The rear end of a tube bed has to be closed, and the closing piece also carries the bed's connections. Datum is the middle of the lower edge of the spine's end face; the spine is a hollow section, 350 wide and 250 high with 10 mm walls. Side skins leave an opening 786 mm wide between their walls and 740 mm between their 2 mm top flanges, with their top at z 337. A bellows' fixing plate ends 58 mm in front of the end face. A terminal box with a 180 x 110 flange sits at x 0, z 160, on four M5 screws at x ±80, z 120 and 200. Cable bundles pass at x ±225, z 132, in line with 60 mm holes further in. There is also an earth screw M5 into the spine at x 0, z 245, and a 22 mm stop button at x -250, z 290. Pulling a stuck plug puts about 200 N on the box. One per machine, 120 a year.

This is a cover with fittings, so it is 2 mm DC01, laser cut, folded once and powder coated. The top fold is 726 mm wide, 7 mm short of the skins' top flanges on each side. Below these flanges a face of that width would end 30 mm short of the skins' walls and leave a slot open on each side, so from z 60 to z 330 the face is 772 mm wide, which leaves 7 mm there too. This wider part ends 5 mm under the flanges, so the cap still slides in from the rear, and 3 mm below the bend, so it stays flat when the top is folded. Its top folds 56 mm forward, level with the skins, and stops 4 mm behind the bellows' plate. Below, it narrows to 380 mm, which still covers the spine with 15 mm to spare on each side.

Four M5 screws go into the ends of the spine's side walls, at x ±170, since 10 mm of steel there is ready to be tapped.

The box's screws can't hold in 2 mm sheet, so four self-clinching M5 nuts are pressed in behind. The cable holes are 60 mm, the same as those further in, so a bundle runs straight through. Bare edges of 2 mm sheet can chafe the leads, so each hole gets 188 mm of push-on edge trim before the cables go in. The trim takes up to 3 mm all round and leaves 54 mm; the leads lie within a circle of 47 mm. The button gets a 22.5 mm hole.

The earth screw passes through a 5.5 mm hole. Powder coat under its lug and behind the cap would insulate the cap, which carries the box and the button. So a circle of 16 mm round this hole is masked on both faces before coating. That leaves 3 mm of bare steel in sight round the 10 mm lug, which gets a smear of grease against rust once the screw is tight. The spine's designer is asked to keep the end of the spine's top wall bare over the same 16 mm, and the screw's thread free of paint.

The part in build123d (millimetres):

```python
"""Tail cap. The brief's datum lies at x 0, y 6790, z 130 here; y runs to the rear and z up."""

import copy
import math
from functools import cache
from build123d import *

TABLE_L = 4700
SKIN = 2
SKIN_LOW = 208
TUBE_X = -1600
SPINE_W, SPINE_LOW, SPINE_TOP, SPINE_WALL = 350, 130, 380, 10
SPINE_YS = (237, 3515, 6790)  # two lengths, butt welded: the saw takes 6 m
T_SKIN_X = 395
T_SKIN_TOP = 467
RIB_HOLE = (225, 262)
RIB_HOLE_D = 60
SHELF_TOP = 185
T_BELLOWS_ENDS = (510, 6710)
Y_CHAIN_X = 1238
CUT = Mode.SUBTRACT
WAYS = {"+X": (1, 0, 0), "-X": (-1, 0, 0), "+Y": (0, 1, 0), "-Y": (0, -1, 0), "+Z": (0, 0, 1), "-Z": (0, 0, -1)}
METRIC = {3: (0.5, 3.4, 5.5), 4: (0.7, 4.5, 7), 5: (0.8, 5.5, 8.5), 6: (1, 6.6, 10), 8: (1.25, 9, 13), 10: (1.5, 11, 16), 16: (2, 17, 24)}  # pitch, clearance hole, head
CLINCH = {4: (5.4, 7.9), 5: (6.4, 8.7)}  # self-clinching nuts: hole and collar


def both(half):
    return -half, half


def pull(sketch, axis, span, mode=Mode.ADD):
    """Extrudes a sketch along an axis. Its coordinates are (y, z) along X, (x, z) along Y and (x, y) along Z."""
    low, high = sorted(span)
    plane = {"X": Plane.YZ.offset(low), "Y": Plane.XZ.offset(-low), "Z": Plane.XY.offset(low)}[axis]
    extrude(plane * sketch, amount=high - low, dir=WAYS["+" + axis], mode=mode)


def outline(points):
    """A polygon; a third number rounds that corner."""
    with BuildSketch() as sketch:
        Polygon(*[p[:2] for p in points], align=None)
        for radius in sorted({p[2] for p in points if len(p) > 2}):
            fillet([v for v in sketch.vertices() if any(p[2:] == (radius,) and math.dist(p[:2], (v.X, v.Y)) < 1e-4 for p in points)], radius)
    return sketch.sketch


def prism(axis, span, points, mode=Mode.ADD):
    pull(outline(points), axis, span, mode)


def slab(x, y, z, mode=Mode.ADD):
    with Locations((sum(x) / 2, sum(y) / 2, sum(z) / 2)):
        Box(abs(x[1] - x[0]), abs(y[1] - y[0]), abs(z[1] - z[0]), mode=mode)


def rounds(axis, span, d, centres=((0, 0),), mode=Mode.ADD):
    with BuildSketch() as sketch:
        with Locations(*centres):
            Circle(d / 2)
    pull(sketch.sketch, axis, span, mode)


def fold(axis, span, path, t=SKIN, radius=None):
    """Folded sheet that lies on the left of the path, with bend radii."""
    radius = radius or (t if t < 6 else 1.5 * t)
    ways = [(Vector(b) - Vector(a)).normalized() for a, b in zip(path, path[1:])]
    near, far = [], []
    for point, before, after in zip(path, ways[:1] + ways, ways + ways[-1:]):
        across = Vector(point) + Vector(-before.Y - after.Y, before.X + after.X) * (t / (1 + before.dot(after)))
        turn = before.cross(after).Z
        radii = ((), ()) if abs(turn) < 1e-9 else ((radius + t,), (radius,)) if turn > 0 else ((radius,), (radius + t,))
        near.append((*point, *radii[0]))
        far.append((across.X, across.Y, *radii[1]))
    prism(axis, span, near + far[::-1])


class Screws:
    """Like screws: where their heads bear, the way they point, and the thickness that they clamp."""

    def __init__(self, d, length, grip, way, seats, head="ISO4762"):
        self.d, self.length, self.grip, self.size = d, length, grip, (head, d, length)
        self.spots = [Location(Plane(seat, z_dir=-Vector(WAYS[way]))) for seat in seats]

    def __iter__(self):
        return iter(self.spots)

    def at(self, *places):
        moved = copy.copy(self)
        moved.spots = [place * spot for place in places for spot in self.spots]
        return moved

    def seen_from(self, place):
        return self.at(place.inverse())

    def __add__(self, other):
        joined = copy.copy(self)
        joined.spots = self.spots + other.spots
        return joined

    def bore(self, start, *steps):
        """Holes from a depth under the heads; each step is a diameter and the depth that it runs to."""
        depths = [start] + [end for _, end in steps]
        edge = [(d / 2, 0, -depth) for k, (d, _) in enumerate(steps) for depth in depths[k:k + 2]]
        drill = Solid.revolve(Face(Wire.make_polygon([(0, 0, -start), *edge, (0, 0, -depths[-1])])), 360, Axis.Z)
        with Locations(*self.spots):
            add(drill, mode=CUT)

    def clear(self):
        self.bore(0, (METRIC[self.d][1], self.grip))

    def counterbore(self, depth):
        self.bore(-depth, (METRIC[self.d][2] + 1, 0), (METRIC[self.d][1], self.grip))

    def tap(self, through=None):
        """Tapped through a wall, or blind with the core hole running on."""
        pitch = METRIC[self.d][0]
        end = self.grip + through if through else self.length + math.ceil(1.5 * pitch)
        core = [] if through else [(round(self.d - pitch + 0.01, 1), end + math.ceil(2 * pitch))]
        self.bore(self.grip, (self.d, end), *core)

    def clinch(self, t=SKIN):
        """Holes for self-clinching nuts."""
        self.bore(self.grip, (CLINCH[self.d][0], self.grip + t))

    def socket(self, spare=2):
        """The tapped holes of a bought unit."""
        self.bore(self.grip, (self.d, self.length + spare))

    def threads(self, spare=2):
        ends = [[tuple((spot * Pos(0, 0, -depth)).position) for depth in (self.grip, self.length + spare)] for spot in self.spots]
        return [thread(self.d, METRIC[self.d][0], *pair, male=False) for pair in ends]


def buttons(length, grip, way, seats, d=5):
    return Screws(d, length, grip, way, seats, "ISO7380")


def thread(d, pitch, start, end, male=True):
    return {"male": male, "d": d, "pitch": pitch, "from": list(start), "to": list(end)}


def facing(origin, x_dir, z_dir):
    return Location(Plane(origin, x_dir=WAYS[x_dir], z_dir=WAYS[z_dir]))


TUBE = Pos(TUBE_X, 0, 0)
BOXES = [Pos(Y_CHAIN_X, TABLE_L - 95, SKIN_LOW), facing((0, SPINE_YS[2] + SKIN, 290), "+Z", "+Y")]
TAIL_BUTTON = facing((-250, SPINE_YS[2] + SKIN, 420), "+X", "+Y")
BOX_SCREWS = buttons(10, 4, "-Z", [(x, y, 4) for x in both(40) for y in both(80)])
EARTH_SCREW = buttons(12, SKIN + 1, "-Z", [(0, 0, 1)])
EARTHS = [facing((400, TABLE_L, 290), "+X", "+Y"), facing((TUBE_X, SPINE_YS[2] + SKIN, SPINE_TOP - SPINE_WALL / 2), "+X", "+Y")]
TAIL_SCREWS = buttons(12, SKIN, "-Y", [(x, SPINE_YS[2] + SKIN, z) for x in both((SPINE_W - SPINE_WALL) / 2) for z in (170, 340)])


@cache
def make_tail_cap():
    face = SPINE_YS[2] + SKIN
    with BuildPart() as cap:
        fold("X", both(T_SKIN_X - 32), [(face, SHELF_TOP + 5), (face, T_SKIN_TOP), (T_BELLOWS_ENDS[1] + 26, T_SKIN_TOP)])
        slab(both(T_SKIN_X - 9), (face - SKIN, face), (SHELF_TOP + 5, T_SKIN_TOP - 7))  # wider under the skins' top flanges
        slab(both(SPINE_W / 2 + 15), (face - SKIN, face), (SPINE_LOW, SHELF_TOP + 5))
        TAIL_SCREWS.clear()
        EARTH_SCREW.at(EARTHS[1]).seen_from(TUBE).clear()  # a circle of 16 round it is masked on both faces before coating
        BOX_SCREWS.at(BOXES[1]).clinch()
        rounds("Y", (face - SKIN, face), RIB_HOLE_D, [(x, RIB_HOLE[1]) for x in both(RIB_HOLE[0])], CUT)  # for the cables, with push-on edge trim
        rounds("Y", (face - SKIN, face), 22.5, [(TAIL_BUTTON.position.X, TAIL_BUTTON.position.Z)], CUT)
    return cap.part


result = make_tail_cap()
```
